- Brings an alternator's whole output, 57 A, from its aluminium heat sink to the battery cable.
- Datum: the sink's underside. The sink is 4 mm thick with a 6.4 mm hole. Below it lies a hexagon pocket 10.1 mm across flats and 2.5 mm deep.
- An M6 flange nut, 6 mm high, seats 19.5 mm above the datum and clamps a metal sleeve onto the sink with 4 N m.
- Above it come the cable's lug, up to 3 mm thick, and 8.4 mm of washers and M6 nut.
- Nothing may stand higher than 45 mm.
- The stud must not turn or drop out while the nuts are worked; vehicle damp and salt; sink up to 150 °C.
- Yearly need: 20,000.

The stud must conduct well and also hold a tight nut. Copper threads are soft and steel conducts poorly, so I choose C260 brass, which hardens as it is cold-headed. Tin plating protects it against the damp, and it protects the aluminium sink, which would corrode faster against bare brass.

Tightening to 4 N m pulls with about 3.3 kN. On the thread's 20.1 mm2 that is about 165 MPa. The same section carries 57 A at 2.8 A/mm2.

The hexagon head is 10 mm across flats and 2.5 mm high. It fills the pocket, which stops it turning. Above it a knurl 6.5 mm across is pressed into the 6.4 mm hole, so the stud stays in place before any nut is on.

The shank is 5.35 mm, the pitch diameter of M6, so the thread can be rolled without cutting. It starts at 16 mm, below the flange nut's seat. The stud ends at 41 mm. The last nut, over a 3 mm lug, ends at 36.9 mm, so the thread shows beyond it.

The model, in OpenSCAD:

```openscad
// Battery stud.

$fn = 96;

BATTERY_TIP = 100;
STUD_HEAD_H = 2.5;
STUD_KNURL_D = 6.5;
STUD_SHANK_D = 5.35;
STUD_THREAD_L = 25;
PLATE_T = 4;
POSITIVE_Z = 59;
HEX_AF = 10;

STUD_L = BATTERY_TIP - POSITIVE_Z;
eps = 0.01;

module stud_shank(thread_d = 6) {
    knurl = STUD_KNURL_D / 2;
    shank = STUD_SHANK_D / 2;
    start = STUD_L - STUD_THREAD_L;

    rotate_extrude()
        polygon([
            [0, -eps],  // sunk into the head
            [knurl, -eps],
            [knurl, PLATE_T - 0.5],
            [shank, PLATE_T + 0.5],
            [shank, start - 0.5],
            [thread_d / 2, start],
            [thread_d / 2, STUD_L - 0.6],
            [2.4, STUD_L],
            [0, STUD_L]
        ]);
}

module stud() {
    translate([0, 0, -STUD_HEAD_H])
        cylinder(h = STUD_HEAD_H, r = HEX_AF / 2 / cos(30), $fn = 6);
    stud_shank();
}

stud();
```
